- In a welding robot's wrist, this part takes the torque from a strain wave cup to a 24-tooth pinion, module 1, 47 mm away.
- Datum: the cup's clamp face, y = 0, with y pointing away from the cup.
- Cup: 11 mm spigot, 3 mm long; eight M3 threads on a 19.5 mm circle. Its 44 mm body begins at y = −1.
- Bearing: 50 × 62 × 6, from y = −5.5 to 0.5, round the cup.
- Pinion's teeth: y = 1 to 6.5. A thrust washer, 38 × 62 mm, lies at y = 6.6; inside it, fixed parts begin at y = 7, and over the M3 threads at y = 8.
- The pocket is 74 mm across.
- A 7.8 mm shaft turns inside the cup's spigot, and runs on through the middle of this part.
- Peak 21.5 N m, at 115 rpm, in grease. Play in this mesh reaches the torch, so it must stay near 0.01 mm.
- Quantity: 1,500 a year.

The 47 mm centres leave 70 teeth, with a 72 mm tip circle in the 74 mm pocket. Width is scarce, so the bearing sits round the cup: a ring with a 46 mm bore clears the 44 mm cup by 1 mm, and carries the bearing on its 50 mm outside. A small shoulder locates the inner ring.

The teeth are only 5.5 mm wide. At peak they carry 21.5 / 0.035 = 614 N, or about 260 MPa at the root, which quenched and tempered 42CrMo4 bears. But their flanks meet the pinion's at about 1,200 MPa, and that calls for 42CrMo4 with hardened teeth. The blank is turned and hobbed; after hardening, the bearing seat and teeth are ground, as hobbed teeth would have too much play.

Eight countersunk M3 clamp the 6.5 mm web to the cup. Their heads are flush, since fixed parts lie 1.5 mm away. If friction slips, each takes 276 N in shear.

The model, in CadQuery:

```python
"""Twist wheel. Here the cup's clamp face lies at Y = -41, and Y points toward the cup, against the brief's y."""

import math
import cadquery as cq

GROUND = 0.005
CLEAR = {3: 3.4, 4: 4.5, 5: 5.5, 6: 6.6, 8: 9, 10: 11, 12: 13.5, 16: 18}
TWIST_WHEEL_SCREWS = (19.5, 8)
TWIST_GEARS = (-42, -47.5)
TWIST_CUP = -41
WHEEL_BEARING = (50, 62, 6)
WHEEL_SEAT = (-41.5, -35.5)
TWIST_WHEEL_TEETH = 70


def flank(module, teeth, backlash, tip=1.0, root=1.25):
    """Radius and half angle of an involute tooth of 20 degrees, from root to tip."""
    pitch, angle = module * teeth / 2, math.radians(20)
    base, low, high = pitch * math.cos(angle), pitch - root * module, pitch + tip * module
    half = (math.pi * module / 2 - backlash) / (2 * pitch) + math.tan(angle) - angle
    first, last = (math.sqrt((r / base) ** 2 - 1) for r in (low, high))
    rolls = [first + (last - first) * k / 2 for k in range(3)]
    return [(base * math.hypot(1, t), half - t + math.atan(t)) for t in rolls]


def gear(sketch, module, teeth, backlash):
    """The closed outline of a gear, drawn on the given workplane."""
    side = flank(module, teeth, backlash)
    for k in range(teeth):
        middle = 2 * math.pi * k / teeth
        up, down = (
            [(r * math.cos(middle + way * a), r * math.sin(middle + way * a)) for r, a in side]
            for way in (-1, 1)
        )
        sketch = sketch.lineTo(*up[0]) if k else sketch.moveTo(*up[0])
        sketch = sketch.threePointArc(up[1], up[2]).lineTo(*down[2]).threePointArc(down[1], down[0])
    return sketch.close()


WHEEL_JOURNAL = WHEEL_BEARING[0] + 0.01
TWIST_WHEEL = [
    (46, WHEEL_SEAT[1]),
    (49.2, WHEEL_SEAT[1]),
    (WHEEL_JOURNAL, -36),
    (WHEEL_JOURNAL, WHEEL_SEAT[0]),
    (53.5, WHEEL_SEAT[0]),
    (53.5, TWIST_GEARS[0]),
    *((TWIST_WHEEL_TEETH + 2, y) for y in TWIST_GEARS),
    (11.02, TWIST_GEARS[1]),
    (11.02, TWIST_CUP - 0.3),
    (11.6, TWIST_CUP),
    (46, TWIST_CUP),
]

wheel = (
    cq.Workplane("XY")
    .polyline([(d / 2, y) for d, y in TWIST_WHEEL])
    .close()
    .revolve(360, (0, 0, 0), (0, 1, 0))
)

# Tooth gaps: a ring with the gear as its hole
blank = cq.Workplane("XZ", origin=(0, TWIST_GEARS[0], 0)).circle(TWIST_WHEEL_TEETH / 2 + 2)
gaps = gear(blank, 1, TWIST_WHEEL_TEETH, GROUND).extrude(TWIST_GEARS[0] - TWIST_GEARS[1])
wheel = wheel.cut(gaps)

# Countersunk M3 screws, from the gear's face toward the cup
circle, count = TWIST_WHEEL_SCREWS
wheel = (
    wheel.copyWorkplane(cq.Workplane("XZ", origin=(0, TWIST_GEARS[1], 0)))
    .polarArray(circle / 2, 0, 360, count)
    .cskHole(CLEAR[3], 2.24 * 3 + 0.2, 90)
)

result = wheel
```
